On top of two poles of our breaker there is a shallow recess with a slot in its floor, and live parts lie below. We want a small piece that fills the recess flush and closes the slot to fingers. It is pushed in by hand, without tools, and stays in.

Measure from the middle of the recess, at the top face. The recess is 9.5 mm wide, 3.1 front to back and 0.6 deep. The slot is 5.2 wide and runs from 0.3 to 1.55 forward of the middle. Under it, the wall behind the slot stands 0.2 forward and ends 4.8 down in a flat underside; behind that edge there is free space to 1.6 back. A live strip crosses 7 mm down. Only fingertips load the piece. Yearly number: 400,000.

The piece has to hold itself, so it is a cap with a snap tongue, moulded in one. The cap measures 9.4 x 3 x 0.6 mm, which leaves 0.05 mm all round and lies flush.

The tongue is 5 mm wide and 0.55 mm thick. Its barb overlaps the wall's edge by 0.45 mm and sits 4.5 mm below the cap. The slot bends it by 0.55 mm on the way in, which strains it by 1.5 × 0.55 × 0.55 / 4.5² = 2.2%. That is why I take unfilled PA6 V0, which bends further than a glass-filled grade and still insulates. A slope under the barb pushes the tongue aside on the way in; its flat top then keeps it from coming out.

The slot sets the tongue's thickness. It is 1.25 mm from front to back; tongue and barb together are 1.15 mm, and so pass with 0.1 mm to spare. A tongue 0.65 mm thick would leave the barb no clearance, and a clip that came out slightly large would jam there. That is why the tongue's front face stands only 0.9 mm forward of the middle.

The barb passes the wall's underside by a nominal 0.3 mm, so that it still snaps home when sizes vary. The tongue ends 6.5 mm below the top face, 0.5 mm short of the live strip.

The model, in FreeCAD:

```python
"""Rear clip.

The origin is the middle of the cap's underside, 0.6 below the breaker's top face; the front is -y, and z runs up.
TOP and REAR_CATCH are the heights of the top face and of the wall's underside, which the barb catches, above the centre line of the breaker's rail.
"""

import FreeCAD as App
import Part
from FreeCAD import Vector

TOP = 43
REAR_CLIP = (9.4, 3)
REAR_CAP = 0.6
REAR_CATCH = 38.2
BARB_ROOM = 0.3  # past the catch, whose draft takes up to 0.09 of it
REAR_TONGUE = (-5.9, -0.9, -0.35)  # tip, front, back; the front leaves the barb 0.1 to spare in the slot

(tip, front, back), barb = REAR_TONGUE, REAR_CATCH - BARB_ROOM - (TOP - REAR_CAP)

cap = Part.makeBox(REAR_CLIP[0], REAR_CLIP[1], REAR_CAP, Vector(-REAR_CLIP[0] / 2, -REAR_CLIP[1] / 2, 0))

# snap tongue
points = [(front, 0), (front, tip), (back, tip), (0.25, barb - 0.25), (0.25, barb), (back, barb), (back, 0)]
outline = Part.makePolygon([Vector(-2.5, y, z) for y, z in points + points[:1]])
tongue = Part.Face(outline).extrude(Vector(5, 0, 0))

clip = cap.fuse(tongue).removeSplitter()

result = clip
Part.show(result)
```
